Service staff reach the fuse and plugs of a driverless truck through two mirror-image hatches in its aluminium top deck, and each hatch needs a cover that opens without a key. For the left one, with x forward from the deck's rear edge and y from the middle, the hatch has corners at 36/182, 196/134, 196/222, 164/288 and 36/288 mm. Two deck screws, at 216/186 and 121/308, should be hidden too. The deck ends at y 330, with a slanted corner from 185/330 to 250/195. Four magnets of 10 mm are let into it at 22/305, 22/172, 165/305 and 222/112, and a screwdriver slot at y 240 runs in from the rear edge to x 14. The deck gets a recess for the cover, 0.8 mm deep and 0.6 mm larger than its outline all round, which keeps it from sliding. The cover carries no load. 600 a year.

Magnets in the deck call for a steel cover, and with no load on it 1.52 mm of DC01 is enough; it weighs about 0.5 kg. It is a flat laser-cut piece, powder coated, with no holes, bends or fasteners of its own.

The outline has five corners. It runs parallel to the deck's side, slanted corner and nose at 10 mm, which takes in both deck screws. Its inner edge slants from y 160 at the rear to y 90 at the front, so that the two inner magnets are covered. Round the hatch it laps the deck by more than 20 mm everywhere.

The rear edge lies at x 5, so the screwdriver slot reaches 9 mm under it and the lid can be prised off. Corners are rounded to R5. Both faces are alike, so turned over the same piece covers the other hatch.

The part in FreeCAD (millimetres):

```python
"""Lid."""

import math
import FreeCAD as App
import Part
from FreeCAD import Vector

T_LID = 1.52
HEAD_L, HEAD_HALF, CORNER_X, CORNER_Y = 250, 330, 65, 135
CORNER_ANGLE = math.degrees(math.atan2(CORNER_X, CORNER_Y))
LID_INSET = 10
LID_REAR_Y = 160
LID_FRONT_Y = 90
LID_R = 5


def head_outline(inset=0, rear=0):
    """The head's plan, from the right rear corner round the nose."""
    a = math.radians(CORNER_ANGLE)
    side = (HEAD_L - CORNER_X - inset * math.tan(math.pi / 4 - a / 2), HEAD_HALF - inset)
    nose = (HEAD_L - inset, HEAD_HALF - CORNER_Y - inset * math.tan(a / 2))
    return both_sides([(rear, HEAD_HALF - inset), side, nose])


def both_sides(half):
    """An outline from its left half, which runs from the rear to the front."""
    return [(x, -y) for x, y in half] + half[::-1]


def lid_outline(side):
    _, _, _, nose, corner, rear = head_outline(LID_INSET, LID_INSET / 2)
    outline = [(rear[0], LID_REAR_Y), (nose[0], LID_FRONT_Y), nose, corner, rear][::side]
    points = [Vector(x, side * y, -T_LID / 2) for x, y in outline]
    return Part.Face(Part.makePolygon(points + points[:1]))


lid = lid_outline(1).extrude(Vector(0, 0, T_LID))
corners = [e for e in lid.Edges if e.BoundBox.ZLength > T_LID / 2]
lid = lid.makeFillet(LID_R, corners)

result = lid
Part.show(result)
```
